- Job: the tilting hand of a heavy robot's wrist. It joins the tilt reducer to the tool reducer and encloses their mitre gears in oil.
- Datum: wrist centre; x forward on the tool axis, y left on the tilt axis.
- Tilt reducer: seat at y = 65, spigot 180 × 24, twelve M8 on 200.
- Tool reducer: seat at x = 157, spigot 156 × 30, twelve M8 on 173.
- Support bearing 100 × 125 × 13, against a shoulder at y = −99, where the fixed cheek begins.
- Two gear cartridges, 70 mm sleeves, seats at x = 116 and y = −116, four M6 on 84 each.
- Gauge arm at x = 151, y = −102: two M6 12 apart, two 5 mm pins 28 apart.
- Buffers: M8 at x = 106, z = ±86.
- Zeroing notch: a V that runs along x, 5 mm wide along z, at x = 108, y = −93, facing right. The gauge pin in the cheek sinks into it at zero tilt.
- Room: the fork's neck begins 123 mm behind the tilt axis.
- Load: 2,060 N at x = 230; 3,250 N m peak about the tilt axis.
- 1,500 a year, in abrasive dust.

Two reducers, a bearing and two gear cartridges meet round one oil room, so a cored sand casting suits it. A356 keeps weight off the end of the arm. All main seats face left, right or forward, so three milling directions finish them.

The body is a 224 mm barrel about the tilt axis. That holds the M8 ring on 200 and clears the neck by 11 mm. At peak torque each of those twelve screws carries 3,250 / 0.1 / 12 = 2.7 kN in shear, which friction under the clamped flange holds. Their threads are 18 mm deep because the metal is soft.

On the right the casting itself forms the bearing's journal, 100.02 mm for a press fit. The cartridge's 70 mm bore leaves it a 15 mm wall, enough for the M6 threads on 84. The side face stops at y = −94, 5 mm short of the cheek. Two M18 × 1.5 plugs, above and below, fill and drain the oil.

The part in build123d (millimetres):

```python
"""Swing housing."""

from collections import namedtuple
from functools import cache
from math import asin, cos, degrees, radians, sin, tan
from build123d import *

SHOULDER_OUT, SHOULDER_UP = 410, 865
LINK_LENGTH = 1000
ELBOW_OFFSET, FOREARM_LENGTH = 55, 1100
FLANGE_DISTANCE = 230
STOCK = 3  # on machined faces of castings
PRESS = 0.02
PITCH = {3: 0.5, 4: 0.7, 5: 0.8, 6: 1, 8: 1.25, 10: 1.5, 12: 1.75, 14: 1.5, 16: 2, 18: 1.5, 20: 2.5, 24: 2}  # M14, M18 and M24 are fine threads
BORE_CLIP, CLIP_GROOVE, CLIP_DEPTH = 2.5, 2.65, 1.5  # DIN 472, for bores of 68 to 75
Bolts = namedtuple("Bolts", "size count circle unused", defaults=((),))
Reducer = namedtuple("Reducer", "d flange spigot spigot_length height carrier case_bolts carrier_bolts")
MID = Reducer(340, 24, 284, 40, 52, 236, Bolts(12, 16, 312), Bolts(16, 12, 200))  # axis 3
SMALL = Reducer(220, 14, 180, 24, 38, 150, Bolts(8, 12, 200), Bolts(10, 8, 124))  # axes 4 and 5
TINY = Reducer(190, 14, 156, 30, 44, 126, Bolts(8, 12, 173), Bolts(10, 8, 76))  # axis 6
PILOT = 4  # depth of the recess that centres a carrier
POST_OUT, POST_TOP = 405, 366
STOP_BAR = (256, 50, 75)
CARRIER_RIGHT = -171  # where the carriers of reducers 2 and 3 meet the link arm
ARM_RIGHT = CARRIER_RIGHT + MID.height
STOP2_RADIUS = 280
LINK_INNER = CARRIER_RIGHT + PILOT
WRIST_JOINT, FORK_REAR = -438, -348
NOSE = FOREARM_LENGTH + WRIST_JOINT
CHEEK_IN = 99
CHEEK_FLOOR = 116
CHEEK_RIM = 132
SWING_D, SWING_RIGHT, SWING_NOSE, TRUNNION = 224, -94, 157, 100
SWING_LEFT = CHEEK_IN + PILOT - SMALL.height
SLEEVE_D = 70
SLEEVE_FLANGE = 99
SLEEVE_BOLTS = Bolts(6, 4, 84)
BUFFER5_D = 30
FLANGE_D = 200
WAYS = {"+X": (1, 0, 0), "-X": (-1, 0, 0), "+Y": (0, 1, 0), "-Y": (0, -1, 0), "+Z": (0, 0, 1), "-Z": (0, 0, -1)}


def at(x, y, z, way="+Z"):
    """A place whose own z points that way. Its x is the frame's x, or y if it points along x."""
    return Plane((x, y, z), x_dir=(0, 1, 0) if "X" in way else (1, 0, 0), z_dir=WAYS[way]).location


def up(z):
    return Pos(0, 0, z)


def spin(angle):
    return Rot(0, 0, angle)


def polar(radius, angle):
    return radius * cos(radians(angle)), radius * sin(radians(angle))


def radial(radius, angle, z):
    """A place on a cylinder about z, pointing outward."""
    return spin(angle) * at(radius, 0, z, "+X")


def ring(place, bolts):
    """A bolt circle that straddles the x axis."""
    return [place * Pos(*polar(bolts.circle / 2, (k + 0.5) * 360 / bolts.count)) for k in range(bolts.count) if k not in bolts.unused]


def grid(place, xs, ys=(0,)):
    return [place * Pos(x, y) for x in xs for y in ys]


def both(size):
    return -size / 2, size / 2


def outline(points):
    """A polygon; a third number rounds that corner."""
    turn = sum(a[0] * b[1] - a[1] * b[0] for a, b in zip(points, [*points[1:], points[0]]))
    face = Face(Wire.make_polygon([p[:2] for p in (points if turn > 0 else points[::-1])]))
    for x, y, radius in (p for p in points if len(p) > 2):
        face = face.fillet_2d(radius, [face.vertices().sort_by_distance((x, y, 0))[0]])
    return face


def disc(d):
    return Face(Wire.make_circle(d / 2))


def hull(d0, d1, length):
    """Two circles and their tangents: d0 at the origin, d1 at x = -length."""
    lean = 90 + degrees(asin((d0 - d1) / 2 / length))
    (ax, ay), (bx, by) = polar(d0 / 2, lean), polar(d1 / 2, lean)
    bx -= length
    return Face(Wire([Edge.make_three_point_arc((ax, -ay), (d0 / 2, 0), (ax, ay)), Edge.make_line((ax, ay), (bx, by)),
                      Edge.make_three_point_arc((bx, by), (-length - d1 / 2, 0), (bx, -by)), Edge.make_line((bx, -by), (ax, -ay))]))


def slot(d, length):
    return Pos(length / 2, 0) * hull(d, d, length)


def pad(place, sketch, z0, z1, mode=Mode.ADD):
    """The sketch extruded from z0 to z1 of the place."""
    extrude(place * up(min(z0, z1)) * sketch, abs(z1 - z0), dir=Plane(place).z_dir, mode=mode)


def pocket(place, sketch, z0, z1):
    pad(place, sketch, z0, z1, Mode.SUBTRACT)


def turn(place, points, mode=Mode.ADD):
    """An outline of (radius, z) revolved about the place's z."""
    revolve(place * Rot(90, 0, 0) * outline(points), Axis(place), mode=mode)


def boss(place, d, z0, z1, length=0, draft=3, mode=Mode.ADD):
    """A drafted boss from its root at z0 to its top, of diameter d, at z1; with a length it is a slot along x."""
    root = d + 2 * abs(z1 - z0) * tan(radians(draft))
    if length:
        loft([place * up(z0) * slot(root, length), place * up(z1) * slot(d, length)], ruled=True, mode=mode)
    else:
        turn(place, [(0, z0), (root / 2, z0), (d / 2, z1), (0, z1)], mode)


Seat = namedtuple("Seat", "name place d height island tail mouth", defaults=(0, None, 0))
Holes = namedtuple("Holes", "name places d depth kind sink", defaults=("drilled", 0))
Groove = namedtuple("Groove", "name place d")
Notch = namedtuple("Notch", "name place d length")
LEAD_IN = 0.8


def tapped(name, places, size, depth):
    return Holes(name, places, size, depth, "tapped")


def reamed(name, places, d, depth):
    return Holes(name, places, d, depth, "reamed", d + 1)


def drill_size(holes):
    """Diameter and depth of the drill that goes first."""
    if holes.kind == "tapped":
        return round(holes.d - PITCH[holes.d], 2), holes.depth + 3 * PITCH[holes.d]
    if holes.kind == "bored":
        return holes.d - 0.5, holes.depth
    return holes.d - (holes.kind == "reamed") * (0.15 if holes.d < 13 else 0.25), holes.depth


def cutters(feature):
    """The solids that a seat or a set of holes takes away."""
    spun = lambda points: Solid.revolve(Rot(90, 0, 0) * outline(points), 360, Axis.Z)
    r = feature.d / 2
    if isinstance(feature, Holes):
        drill, deep = drill_size(feature)
        mouth = [(feature.sink / 2, 0), (r, r - feature.sink / 2)] if feature.sink else [(r, 0)]
        floor = [(drill / 2, -feature.depth), (drill / 2, -deep)] if deep > feature.depth else []
        hole = spun([(0, 0), *mouth, (r, -feature.depth), *floor, (0, -deep)])
        return [place * hole for place in feature.places]
    if isinstance(feature, Groove):
        return [feature.place * up(BORE_CLIP - CLIP_GROOVE) * Solid.make_cylinder(r + CLIP_DEPTH, CLIP_GROOVE)]
    if isinstance(feature, Notch):
        end = Pos(feature.length / 2, 0) * Solid.revolve(spin(-90) * Rot(90, 0, 0) * outline([(0, -r), (r + 1, 1), (0, 1)]), 180, Axis.Z)
        vee = Solid.extrude(at(-feature.length / 2, 0, 0, "+X") * outline([(0, -r), (r + 1, 1), (-r - 1, 1)]), (feature.length, 0, 0))
        return [feature.place * (vee + end + spin(180) * end)]
    if feature.tail:
        return [feature.place * Solid.extrude(hull(feature.d, *feature.tail), (0, 0, feature.height))]
    wall = [(r, feature.mouth - LEAD_IN), (r + LEAD_IN, feature.mouth), (r + LEAD_IN, feature.height + 1)] if feature.mouth else [(r, feature.height)]
    return [feature.place * spun([(feature.island / 2, 0), (r, 0), *wall, (feature.island / 2, wall[-1][1])])]


def machine(features):
    add([solid for feature in features for solid in cutters(feature)], mode=Mode.SUBTRACT, clean=False)


def fit(name, place, d, depth):
    """An H7 bore that goes down from the place."""
    return Seat(name, place * up(-depth), d, depth, mouth=depth)


REDUCER3 = at(0, ARM_RIGHT, 0, "-Y")
REDUCER5 = at(0, SWING_LEFT, 0, "+Y")
REDUCER6 = at(SWING_NOSE, 0, 0, "+X")
STOP = radial(POST_OUT, 180, POST_TOP) * Rot(-90, 0, 0)  # x along the slider's way, z up
ZEROING = {"A1": 13.5, "A2": -42, "A3": 90, "A4": 0, "A5": 0, "A6": 0}
GAUGE_ARM_SPAN = 12
GAUGE_ARM_PLATE = 10
GAUGE_DOWEL, GAUGE_DOWEL_SPAN = (5, 16), 28
GAUGE_ARM = at(151, -FLANGE_D / 2 - 2, 0, "-Y")  # on the swing housing; it reaches over the tool flange's rim, and keeps the feed-through's ring from turning
SHOULDER = Pos(SHOULDER_OUT, 0, SHOULDER_UP)
RIDGE = SHOULDER * Rot(0, -50, 0)
GAUGES = {"A1": spin(150) * at(416, 0, 523), "A2": RIDGE * at(0, -72, STOP2_RADIUS, "+Y"), "A3": at(22, -90, -186, "+Y"),
          "A4": at(NOSE - 30, 0, ELBOW_OFFSET + 122, "-X"), "A5": Pos(108, 0, CHEEK_RIM), "A6": Pos(67, 0, GAUGE_ARM_PLATE)}
MARKS = {"A1": STOP.inverse() * spin(ZEROING["A1"]) * GAUGES["A1"] * up(POST_TOP + STOP_BAR[2] - GAUGES["A1"].position.Z),
         "A2": (SHOULDER * Rot(0, ZEROING["A2"], 0)).inverse() * GAUGES["A2"] * up(LINK_INNER - GAUGES["A2"].position.Y),
         "A3": up(LINK_LENGTH) * GAUGES["A3"] * up(LINK_INNER - GAUGES["A3"].position.Y),
         "A4": at(FORK_REAR + 1, 0, GAUGES["A4"].position.Z - ELBOW_OFFSET, "-X"),
         "A5": at(GAUGES["A5"].position.X, SWING_RIGHT + 1, 0, "-Y"),
         "A6": radial(FLANGE_D / 2, 180, (GAUGE_ARM * GAUGES["A6"]).position.X - FLANGE_DISTANCE)}
NOTCH_TURN = {"A1": 0, "A2": 90, "A3": 83, "A4": 90, "A5": 0, "A6": 90}
BUFFERS5 = [at(106, 0, side * 86, way) for side, way in ((1, "+Z"), (-1, "-Z"))]  # on the swing housing; they meet the fork's neck
OIL_PLUGS = {"A1": [radial(231, angle, 378) for angle in (0, 90)],
             "A2": [at(SHOULDER_OUT, -4, SHOULDER_UP, "+Y") * Pos(*polar(164, angle)) for angle in (90, 270)],
             "A3": [REDUCER3 * radial(173, angle, -53) for angle in (292.5, 315)],
             "fork": [at(-250, 0, side * 103, way) for side, way in ((1, "+Z"), (-1, "-Z"))],  # two mitre pairs, the needle cups and reducer 4
             "hand": [at(0, -30, side * SWING_D / 2, way) for side, way in ((1, "+Z"), (-1, "-Z"))]}  # one mitre pair, reducers 5 and 6


def pilot(d):
    """The bore for a bought unit's spigot: the middle of H7."""
    return d + (0.03 if d > 250 else 0.02)


def case_seat(name, place, reducer):
    """Face, spigot bore and tapped ring for a reducer's case."""
    bolts = reducer.case_bolts
    return [Seat(f"{name} face", place, reducer.d + 14, STOCK + 1), fit(f"{name} spigot", place, pilot(reducer.spigot), reducer.spigot_length + 1),
            tapped(f"{name} case screws", ring(place, bolts), bolts.size, 2 * bolts.size + 2)]


def plug_holes(places, deep):
    return tapped("oil plugs M18x1.5", places, 18, deep)


def zeroing_notch(axis):
    return Notch("zeroing notch", MARKS[axis] * spin(NOTCH_TURN[axis]), 5, 8)


LEFT, RIGHT = at(0, 0, 0, "+Y"), at(0, 0, 0, "-Y")  # z is the distance from the wrist's middle


def cartridge_seat(name, place, depth, room=0):
    floor = place * up(CHEEK_FLOOR)
    return [Seat(f"{name} face", floor, SLEEVE_FLANGE + 2, STOCK + 1), fit(f"{name} bore", floor, SLEEVE_D + room, depth), tapped(f"{name} screws", ring(floor, SLEEVE_BOLTS), 6, 11)]


AXIS6 = at(0, 0, 0, "+X")


@cache
def swing_housing_skin():
    r = SWING_D / 2
    with BuildPart() as part:
        turn(AXIS6, [(0, 40), (84, 40), (84, 118, 10), (TINY.d / 2, 140, 4), (TINY.d / 2, SWING_NOSE + STOCK), (0, SWING_NOSE + STOCK)])
        pocket(LEFT, disc(SMALL.d + 10), SWING_LEFT - 2, 120)
        turn(LEFT, [(0, SWING_RIGHT - STOCK), (r - 3, SWING_RIGHT - STOCK, 16), (r, 0), (r - 2, SWING_LEFT + STOCK), (0, SWING_LEFT + STOCK)])
        boss(RIGHT, TRUNNION + 2 * STOCK + 4, 90, CHEEK_FLOOR + STOCK)
        boss(MARKS["A5"], 20, -16, 0)
        boss(GAUGE_ARM * spin(90), 12, -22, STOCK, length=GAUGE_DOWEL_SPAN, draft=1.5)
        for place in BUFFERS5:
            boss(place, BUFFER5_D + 2, -10, 0)
    return part.part


@cache
def swing_housing_rooms():
    """The room of the last mitre pair, open to both reducers and both gear cartridges"""
    with BuildPart() as part:
        turn(LEFT, [(0, -130), (32, -130), (32, -72), (84, -72, 14), (SMALL.spigot / 2 - STOCK, 30), (SMALL.spigot / 2 - STOCK, 80), (0, 80)])
        turn(Pos(0, -14) * AXIS6, [(0, 30), (57, 30), (54, 99, 10), (0, 99)])
        turn(AXIS6, [(0, 60), (32, 60), (32, CHEEK_FLOOR + STOCK), (56, CHEEK_FLOOR + STOCK), (60, 129), (TINY.spigot / 2 - STOCK, 129), (TINY.spigot / 2 - STOCK, 170), (0, 170)])
    return part.part


SWING_FEATURES = [
    Seat("reducer 5 face", REDUCER5, SMALL.d + 4, STOCK + 1), *case_seat("reducer 5", REDUCER5, SMALL)[1:],
    *case_seat("reducer 6", REDUCER6, TINY), *cartridge_seat("input shaft 6", AXIS6, 44),
    Seat("side face", RIGHT * up(-SWING_RIGHT), SWING_D, 26, island=TRUNNION + 8), Seat("trunnion", RIGHT * up(CHEEK_IN), TRUNNION + 50, 21, island=TRUNNION + PRESS),
    *cartridge_seat("bend shaft", RIGHT, 48),
    Seat("gauge arm seat", GAUGE_ARM, 46, STOCK + 1), tapped("gauge arm screws", grid(GAUGE_ARM * spin(90), both(GAUGE_ARM_SPAN)), 6, 13),
    reamed("gauge arm dowels", grid(GAUGE_ARM * spin(90), both(GAUGE_DOWEL_SPAN)), GAUGE_DOWEL[0], GAUGE_DOWEL[1] / 2 + 2), zeroing_notch("A5"),
    plug_holes(OIL_PLUGS["hand"], 16), Holes("oil ways", OIL_PLUGS["hand"], 12, 32), tapped("buffers", BUFFERS5, 8, 14),
]
skin = swing_housing_skin()
rooms = swing_housing_rooms()
features = SWING_FEATURES

with BuildPart() as part:
    add(skin)
    add(rooms, mode=Mode.SUBTRACT, clean=False)
    machine(features)

result = part.part
```
